Two such halves close over a steel barrel and form a hinged end of a toy loader's arm. 60,000 a year.

Datum: the barrel's middle. The barrel lies along x, the halves meet at x = 0, and the other half, a piece of its own with a notch across its lug, is turned half round y.
- Barrel: 15 long, 6.5 round, with a flat at y = 4.2, 4.4 wide. Grip it by hand force, without play. In one connector of three an M3 stud runs through it along x, with a 7 mm washer and a nut on the half's outside.
- An M3 rod sits in it along y at x = 5.25; where the stud runs through, the rod goes in first and ends at y = 1.85, 0.35 mm clear of the stud. The rod is driven in from -y, and the half must hold it without play as far as y = 10.5. One connector of three stands on a turntable instead: there an M3 screw comes in from +y, and the half's end round it enters a cup 5.65 wide and 2.5 deep.
- Hinge: an M3 stud along x at y = -8.5. A 15 mm long steel barrel of the same section turns there between the two halves; its flat stays at least 56 degrees off +y.
- A 7 mm washer, 0.5 thick, presses on the half's outside there with 125 N and lies flush.
- An M3 accessory screw along y, at x = 0 and z = 6.5, needs no nut.

Rod and accessory screw must hold in the piece itself, so I mould it in PP and let M3 threads form their own way in 2.6 mm holes. The rod's hole runs in a socket that ends at y = 10.5, 5.4 across, which leaves a 1.4 mm wall. Through the nose the hole is 3.2, so that the rod passes freely from behind.

The pocket has 0.12 mm of play and four crush ribs that bite 0.04 mm, which thumbs can press home.

The ear is 1.8 thick and starts at x = 7.5, so it lies against the hinge barrel. A 7.2 mm recess takes the washer. The ear is only 6.6 wide there, so the recess has no rim round the tip and the washer overhangs by 0.2 mm; the stud keeps it in place. The ear's tip is eased inside to lead the barrel in.

The accessory lug grows from this half and overhangs its twin, which keeps the hole whole instead of splitting it at the seam. Two slides along y form the holes, and the step between back and nose leans 3 degrees where the mould shuts.

The model, in CadQuery:

```python
"""Connector half."""

import math
import cadquery as cq

M3 = 3
M3_CLEAR = 3.2
WASHER_T = 0.5
DRAFT, EDGE_R = 0.6, 0.4
SHUT_OFF = 3  # the lean of a step in the parting line
HOLE_PITCH = 10.5  # of every tapped pair and every pair of sockets in the kit
BARREL_D, FLAT_AT, FLAT_W, FLAT_R = 6.5, 4.2, 4.4, 0.5
SLEEVE_BORE = 5.1
BARREL_L = 15
LEAD_IN = 0.3
POCKET_PLAY = 0.12
RIB_R, RIB_BITE, RIB_FROM, RIB_TURNS = 0.5, 0.04, 1, (21, 159, 225, 315)  # crush ribs hold each half on its barrel
EAR_T, EAR_R, EAR_REACH = 1.8, 3.3, 8.5
HALF_W = BARREL_L / 2 + EAR_T
WASHER_SEAT_D = 7.2  # a washer lies flush in each ear
BACK_AT, BACK_HALF = 5.4, 3.2
RIDGE_AT, RIDGE_HALF, RIDGE_R = 1.2, 4.4, 3
CHIN_AT, CHIN_HALF, NOSE_AT, NOSE_HALF, NOSE_R = -2.8, 3.9, -4.3, 2.9, 1.4
SOCKET_D, SOCKET_END, SOCKET_DRAFT = 5.4, 10.5, 1.5
GRIP_BORE = 2.6  # an M3 rod or screw forms its own thread in it and has no play
LUG_W, LUG_FROM, LUG_TO, LUG_TOP, LUG_R = 5.6, -1.8, 4.3, 8.7, 1.9
LUG_HOLE_AT = 6.5


def lean(depth, degrees=DRAFT):
    """How far a drafted face moves in over that depth."""
    return depth * math.tan(math.radians(degrees))


def barrel_section(at, grow=0.0):
    """The barrel's section at that X, with its flat toward +Y."""
    r, corner, x, y = BARREL_D / 2 + grow, FLAT_R + grow, FLAT_W / 2 - FLAT_R, FLAT_AT - FLAT_R
    rise = math.atan2(y, x) - math.acos((r - corner) / math.hypot(x, y))
    middle = (rise + math.pi / 2) / 2
    low = (r * math.cos(rise), r * math.sin(rise))
    high = (x + corner * math.cos(rise), y + corner * math.sin(rise))
    bend = (x + corner * math.cos(middle), y + corner * math.sin(middle))
    return (
        cq.Workplane("ZY", origin=(at, 0, 0))
        .moveTo(*low)
        .threePointArc((0, -r), (-low[0], low[1]))
        .lineTo(-high[0], high[1])
        .threePointArc((-bend[0], bend[1]), (-x, y + corner))
        .lineTo(x, y + corner)
        .threePointArc(bend, high)
        .close()
        .val()
    )


def crush_ribs(depth):
    """Four straight ribs that rise from a pocket's floor, grip along their whole length and end in a lead-in."""
    grip = depth - 2 * RIB_FROM
    rib = (
        cq.Workplane("XZ")
        .polyline([(0, 0), (RIB_R, 0), (RIB_R, grip), (RIB_R / 4, grip + RIB_FROM), (0, grip + RIB_FROM)])
        .close()
        .revolve(360, (0, 0), (0, 1))
        .val()
    )
    reach = BARREL_D / 2 - RIB_BITE + RIB_R
    turns = [math.radians(turn) for turn in RIB_TURNS]
    return (
        cq.Workplane("ZY", origin=(depth, 0, 0))
        .pushPoints([(reach * math.cos(turn), reach * math.sin(turn)) for turn in turns])
        .eachpoint(lambda loc: rib.moved(loc), True)
    )


def half_pocket():
    """The drafted room for half a barrel, open toward -X with a lead-in, less the crush ribs."""
    depth = BARREL_L / 2 + POCKET_PLAY
    rows = [(0, lean(depth) + LEAD_IN / 2), (LEAD_IN, lean(depth)), (depth, 0)]
    sections = [barrel_section(x, POCKET_PLAY + grow) for x, grow in rows]
    return cq.Workplane(obj=cq.Solid.makeLoft(sections, True)).cut(crush_ribs(depth))


def half_bores():
    """Socket and lug hole, both drawn toward +Y."""
    length = SOCKET_END - FLAT_AT + 0.5
    x, along = HOLE_PITCH / 2, cq.Vector(0, 1, 0)
    bore = cq.Solid.makeCone(
        GRIP_BORE / 2 - lean(length), GRIP_BORE / 2, length, cq.Vector(x, SOCKET_END - length, 0), along
    )
    mouth = cq.Solid.makeCone(GRIP_BORE / 2 - 0.1, M3 / 2, LEAD_IN, cq.Vector(x, SOCKET_END - LEAD_IN, 0), along)
    lug_hole = cq.Solid.makeCone(
        GRIP_BORE / 2,
        GRIP_BORE / 2 + lean(LUG_TO - LUG_FROM),
        LUG_TO - LUG_FROM,
        cq.Vector(0, LUG_FROM, LUG_HOLE_AT),
        along,
    )
    return cq.Workplane(obj=bore).union(mouth).union(lug_hole)


def rod_way():
    """The hole in the nose through which a rod is driven, drawn toward -Y"""
    return cq.Solid.makeCone(
        M3_CLEAR / 2,
        M3_CLEAR / 2 + lean(EAR_REACH),
        EAR_REACH,
        cq.Vector(HOLE_PITCH / 2, CHIN_AT + 0.5, 0),
        cq.Vector(0, -1, 0),
    )


def both_sides(points):
    """The (y, z) points, followed by their mirror images in reverse."""
    return [*points, *[(y, -z) for y, z in points[::-1]]]


def shell_section(x, points, corner, radius):
    """A symmetric section of the shell at that X, with one pair of its corners rounded."""
    outline = cq.Wire.makePolygon([cq.Vector(x, y, z) for y, z in both_sides(points)], close=True)
    return outline.fillet2D(radius, [v for v in outline.Vertices() if abs(v.Y - corner[0]) < 1e-5])


lug_top = LUG_TOP

inner = HALF_W - EAR_T
cheek = (RIDGE_HALF - CHIN_HALF) / (RIDGE_AT - CHIN_AT)

# Back of the shell, which narrows toward the ear for draft; the mould parts along its slanted chin
sections = []
for x in (0, inner):
    slant = lean(inner - x, SHUT_OFF)
    back = [
        (BACK_AT, BACK_HALF - lean(x)),
        (RIDGE_AT, RIDGE_HALF - lean(x)),
        (CHIN_AT + slant, CHIN_HALF + cheek * slant - lean(x)),
    ]
    sections.append(shell_section(x, back, back[1], RIDGE_R))
half = cq.Workplane(obj=cq.Solid.makeLoft(sections, True))

# Nose, which narrows toward the seam
sections = []
for x in (0, inner):
    less = lean(inner - x)
    nose = [(CHIN_AT + lean(inner - x, SHUT_OFF), back[-1][1] - less), (NOSE_AT + less, NOSE_HALF - less)]
    sections.append(shell_section(x, nose, nose[1], NOSE_R))
half = half.union(cq.Solid.makeLoft(sections, True))

# Side plate with the ear, whose tip is eased on the inside to lead the barrel in
edge = [*back, (-EAR_REACH, EAR_R)][::-1]
plate = (
    cq.Workplane("YZ", origin=(inner, 0, 0))
    .polyline(both_sides(edge))
    .threePointArc((-EAR_REACH - EAR_R, 0), edge[0])
    .close()
    .extrude(EAR_T)
    .edges("|X")
    .edges(">>Y[-2]")
    .fillet(RIDGE_R)
)
half = half.union(plate).faces(">X").edges().fillet(EDGE_R)
tip = -EAR_REACH - EAR_R
half = half.cut(
    cq.Workplane("XY")
    .polyline([(inner, tip), (inner + LEAD_IN, tip), (inner, tip + 2 * LEAD_IN)])
    .close()
    .extrude(EAR_R, both=True)
)
half = half.union(
    cq.Solid.makeCone(
        SOCKET_D / 2 + lean(SOCKET_END - BACK_AT, SOCKET_DRAFT),
        SOCKET_D / 2,
        SOCKET_END - BACK_AT,
        cq.Vector(HOLE_PITCH / 2, BACK_AT, 0),
        cq.Vector(0, 1, 0),
    )
)

# The lug grows from this half and overhangs its twin
w, over = LUG_W / 2, RIDGE_HALF + POCKET_PLAY
crown = lug_top - lean(w, 3)
lug = (
    cq.Workplane("ZX", origin=(0, LUG_FROM, 0))
    .polyline(
        [(BACK_HALF, w), (BACK_HALF, 0), (over, 0), (over + lean(w, 1), -w), (crown, -w), (lug_top, 0), (crown, w)]
    )
    .close()
    .extrude(LUG_TO - LUG_FROM)
    .edges("|Y")
    .filter(lambda e: e.Center().z > LUG_HOLE_AT and abs(e.Center().x) > 1)
    .fillet(LUG_R)
    .edges("|Y")
    .filter(lambda e: e.Center().z < LUG_HOLE_AT - 1 and e.Center().x < -1)
    .fillet(1)
)
half = half.union(lug).cut(half_pocket()).cut(half_bores()).cut(rod_way())

half = half.cut(
    cq.Workplane("YZ", origin=(HALF_W, 0, 0))
    .circle(SLEEVE_BORE / 2)
    .moveTo(-EAR_REACH, 0)
    .circle(M3_CLEAR / 2)
    .extrude(-EAR_T)
)
half = half.cut(
    cq.Workplane("YZ", origin=(HALF_W, -EAR_REACH, 0)).circle(WASHER_SEAT_D / 2).extrude(-WASHER_T)
)
half = half.cut(
    cq.Solid.makeCone(
        M3_CLEAR / 2 + LEAD_IN,
        M3_CLEAR / 2,
        LEAD_IN,
        cq.Vector(HALF_W - WASHER_T, -EAR_REACH, 0),
        cq.Vector(-1, 0, 0),
    )
)

result = half
```
